In the head of a microplate dispenser, eight valves must be held up in place and the pocket round them closed against splashes of reagent, detergent and ethanol by one piece, 300 a year. Take the middle of the valve row, on the head's underside, as datum (z up): each valve has a 4 mm shoulder at z 0 and a 2.4 mm spigot below it, at 9 mm pitch along y, with its tip at z −8 kept free, and an O-ring above pushes it down. The pocket spans x −5.5 to 45.5 and y −43 to 37.5 within walls that end at x −8 and 48, y −46 and 40, the wall at y −46 being open from x 32 to 44 and z 0 to 12 for a 3 mm cable; at x 11, y ±22.5 two 7 mm bosses with M3 threads end at z 4.6, where the piece must also press a 1.6 mm board, with 5.2 mm holes there, up against them.

This piece is lid, valve clamp and board clamp at once. I mill it from aluminium 6061-T6.

A plate of 56 × 86 × 1.5 mm covers the pocket and its walls. Alone it would leave the cable's opening, 12 × 12 mm in the wall at y −46, open to splashes. A tongue milled in one with the plate therefore fills that opening: x 32.2 to 43.8, y −46 to −43, up to z 11.8, with a notch 3.2 mm wide and 3.2 mm deep in its top edge for the cable. Neutral-cure silicone sealant, run round tongue and cable from outside, closes the 0.2 mm gaps that are left. Under valves and screws the plate is thickened to 4 mm, which keeps it stiff between screws 45 mm apart. The nozzle tips still stand 4 mm below it. Eight 2.5 mm holes leave 0.05 mm round each spigot and a ledge 0.75 mm wide under each shoulder.

At each screw a 5 mm post passes through the board and meets the boss at z 4.6. The screw thus clamps metal on metal; without the post it would bow the plate up into the pocket. Round the post an 8 mm step ends at z 1.8. An O-ring of 1.5 mm cord sits on it in a gap of 1.2 mm and presses the board against the boss, whatever its thickness tolerance.

The part in build123d (millimetres):

```python
"""Valve retainer."""

from build123d import *

Z = Vector(0, 0, 1)
CUT = Mode.SUBTRACT
CLEAR = {2: 2.4, 3: 3.4, 4: 4.5, 5: 5.5}
PCB = 1.6
HEAD_BOARD_Z = 3
VALVES = [(0, 9 * i - 31.5) for i in range(8)]  # pitch 9
RETAINER_SCREWS = [(11, -22.5), (11, 22.5)]
BOARD_RING = (5, 1.5)
RING_SET = 0.8
CABLE_X = 38


def outline(points):
    """A face through (x, y) or (x, y, corner radius)."""
    with BuildSketch() as sketch:
        Polygon(*[p[:2] for p in points], align=None)
        for x, y, radius in (p for p in points if len(p) == 3 and p[2]):
            fillet(sketch.vertices().sort_by_distance((x, y, 0))[0], radius)
    return sketch.sketch


def slab(points, start, end, plane=Plane.XY, taper=0, mode=Mode.ADD):
    """An outline drawn at start and extruded to end, along the plane's normal."""
    face = (plane.offset(start) * (outline(points) if isinstance(points, list) else points)).face()
    way = plane.z_dir * (end - start)
    face = face if face.normal_at().dot(way) > 0 else -face
    add(extrude(face, way.length, taper=taper, mode=Mode.PRIVATE), mode=mode)


def block(x0, x1, y0, y1, z0, z1, r=0, **how):
    slab([(x0, y0, r), (x1, y0, r), (x1, y1, r), (x0, y1, r)], z0, z1, **how)


def rods(places, way, d, length, mode=Mode.ADD):
    add([Solid.make_cylinder(d / 2, length, Plane(origin=p, z_dir=way)) for p in places], mode=mode)


def holes(places, way, d, depth):
    rods(places, way, d, depth, CUT)


with BuildPart() as part:
    block(-8, 48, -46, 40, -1.5, 0, 4)
    block(-5, 15.5, -38, 38, -4, -1.5, 3)
    block(CABLE_X - 5.8, CABLE_X + 5.8, -46, -43, 0, 11.8)  # a tongue fills the cable's opening, with a notch for the cable
    block(CABLE_X - 1.6, CABLE_X + 1.6, -47, -42, 8.6, 12, mode=CUT)
    rods(RETAINER_SCREWS, Z, BOARD_RING[0], HEAD_BOARD_Z + PCB)  # posts through the board, which an O-ring presses home
    rods(RETAINER_SCREWS, Z, 8, HEAD_BOARD_Z - RING_SET * BOARD_RING[1])
    holes(VALVES, -Z, 2.5, 4)
    with Locations([Pos(x, y, -4) * Rot(180, 0, 0) for x, y in RETAINER_SCREWS]):
        CounterSinkHole(CLEAR[3] / 2, 3.36, 9, 90)

result = part.part
```
